This gear takes the drive from an automaton's handle shaft to a 12-tooth gear straight above it, which must turn 1.5 times as fast. The mate is module 3, 20° pressure angle and 6 mm wide, at 45.3 mm centre distance.

Measure along the shaft from the machine's middle plane. The mating teeth lie from 24 to 30 mm, and the fixed frame's face is at 16 mm. The shaft is 12 mm across and turns in the frame. It has a flat 1.6 mm deep that runs inward from its outer end to 24 mm and finishes in a 45° shoulder. The flat lies 113° anticlockwise from a tooth's middle, seen from the frame. A cap closes the shaft against the gear's outer face at 30 mm.

A forced handle puts 0.15 N m through the gear. It is fitted when the shaft is already in its bearing. Indoor use; 30 a year.

A ratio of 1.5 to a 12-tooth mate calls for 18 teeth. At module 3 the pitch circles need 45 mm, so the 45.3 mm centres leave play for printed teeth.

The gear is PLA, printed with its face on the bed and its hub up, so the tooth loads run within the layers. The teeth are 6 mm wide. Three 8 mm spokes join them to the middle, and the rim is 2.6 mm thick under the roots. At 0.15 N m the tooth force is 0.15/0.027 = 5.6 N.

A 17 mm hub reaches in to 16.4 mm, leaving 0.4 mm of end play at the frame. The bore has a matching flat, 6 mm long, and a 45° shoulder: pushed home, the gear has its place and its angle. Because it is glued beside a bearing, the inner 4 mm of the bore is widened to 13.6 mm to catch stray glue.

CAD program (CadQuery, mm):

```python
"""Medium gear. Its outer face, 30 mm from the machine's middle plane, lies on z = 0; z runs in toward the frame."""

from math import acos, cos, degrees, pi, radians, sin, sqrt, tan
import cadquery as cq

GLUE = 0.2  # a glued seat over its pin or tenon
GAP = 0.4  # end play between pieces that move
LEAD = 0.4  # lead-in chamfer of bores and pins
SHAFT_D = 12
FLAT = {SHAFT_D: 1.6}  # depth of the flat
KEY_L = 6  # length of the flat in a hub
TRAP_W, TRAP_L = 0.8, 4  # a counterbore in the hubs that are glued in place keeps glue out of the bearing
MODULE, PRESSURE_ANGLE, GEAR_T = 3, 20, 6
MEDIUM_TEETH = 18
THINNING = 0.05  # off each tooth
FLANK_H = 2.5  # of the involute above the pitch circle: contact ratio 1.27 with the 12-tooth mate
DEDENDUM = 1.3 * MODULE
TIP_ROUND, ROOT_ROUND = 0.5, 1.3  # height of the rounded tip and root
MEDIUM_WEB = (12, 20.5, 3, 8)
SHAFT_HUB_D = 17
FRAME_HALF = 16
GEAR_FACE = 30


def polar(origin, radius, angle):
    return origin[0] + radius * cos(radians(angle)), origin[1] + radius * sin(radians(angle))


MEDIUM_ANGLE = 57
HANDLE_ANGLE = -56
HUB_END = FRAME_HALF + GAP
HUB_L = GEAR_FACE - HUB_END


def keyed(d, play=0.0, z=0.0):
    """The section of a shaft at its flat, or with play of its seat; the flat faces +x."""
    r, x = (d + play) / 2, d / 2 - FLAT[d] + play / 2
    y = sqrt(r**2 - x**2)
    return cq.Workplane("XY", origin=(0, 0, z)).moveTo(x, -y).threePointArc((-r, 0), (x, y)).close()


def flat(d, z0, z1, play=0.0):
    """What a flat toward +x takes from a shaft between two heights, with a shoulder beyond each; with play, what fills it in a hub."""
    x, rise = d / 2 - FLAT[d] + play / 2, FLAT[d] + 2 * LEAD
    low, high = z0 - play / 2, z1 + play / 2
    return (
        cq.Workplane("XZ")
        .polyline([(x, low), (x + rise, low - rise), (x + rise, high + rise), (x, high)])
        .close()
        .extrude(d, both=True)
    )


def hub_seat(d, length, flat_at=0.0, key_l=KEY_L):
    """A hub's bore from its outer face: the key, its shoulder and a round pilot, then the glue trap."""
    pilot_end = length - TRAP_L
    pilot_r, trap_r = (d + GLUE) / 2, d / 2 + TRAP_W
    lead_in = cq.Solid.makeLoft([keyed(d, GLUE + 2 * LEAD).val(), keyed(d, GLUE, LEAD).val()])
    return (
        cq.Workplane("XZ")
        .polyline([
            (0, 0),
            (pilot_r, 0),
            (pilot_r, pilot_end - LEAD),
            (pilot_r + LEAD, pilot_end),
            (trap_r, pilot_end),
            (trap_r, length),
            (0, length),
        ])
        .close()
        .revolve(360, (0, 0, 0), (0, 1, 0))
        .cut(flat(d, 0, key_l, GLUE))
        .union(cq.Workplane(obj=lead_in))
        .rotate((0, 0, 0), (0, 0, 1), flat_at)
    )


def toothed(teeth):
    """Involute teeth with round tips and roots; one tooth points along +x."""
    pitch_r, alpha = MODULE * teeth / 2, radians(PRESSURE_ANGLE)
    base_r, root_r = pitch_r * cos(alpha), pitch_r - DEDENDUM
    tip_r = pitch_r + FLANK_H + TIP_ROUND
    thickness = MODULE * pi / 2 - THINNING

    def flank(r, middle, side):
        roll = acos(min(base_r / r, 1))
        return polar((0, 0), r, middle + side * degrees(thickness / 2 / pitch_r + tan(alpha) - alpha - tan(roll) + roll))

    foot_r = root_r + ROOT_ROUND
    start_r = max(base_r, foot_r)
    radii = [start_r + (tip_r - TIP_ROUND - start_r) * share for share in (0, 0.1, 0.3, 0.6, 1)]
    wheel = cq.Workplane("XY").moveTo(*flank(foot_r, 0, -1))
    for middle in (360 * k / teeth for k in range(teeth)):
        wheel = (
            wheel.lineTo(*flank(start_r, middle, -1))
            .spline([flank(r, middle, -1) for r in radii[1:]], includeCurrent=True)
            .threePointArc(polar((0, 0), tip_r, middle), flank(radii[-1], middle, 1))
            .spline([flank(r, middle, 1) for r in radii[-2::-1]], includeCurrent=True)
            .lineTo(*flank(foot_r, middle, 1))
            .threePointArc(polar((0, 0), root_r, middle + 180 / teeth), flank(foot_r, middle + 360 / teeth, -1))
        )
    return wheel.close()


middle_r, rim_r, spokes, spoke_w = MEDIUM_WEB
windows = (
    cq.Workplane("XY")
    .circle(rim_r)
    .circle(middle_r)
    .extrude(GEAR_T)
    .cut(
        cq.Workplane("XY")
        .polarArray(rim_r / 2 + 1, 0, 360, spokes)
        .rect(rim_r, spoke_w)
        .extrude(GEAR_T)
    )
)
hub = cq.Workplane("XY").circle(SHAFT_HUB_D / 2).extrude(HUB_L)
seat = hub_seat(SHAFT_D, HUB_L, MEDIUM_ANGLE - HANDLE_ANGLE)

result = toothed(MEDIUM_TEETH).extrude(GEAR_T).cut(windows).union(hub).cut(seat)
```
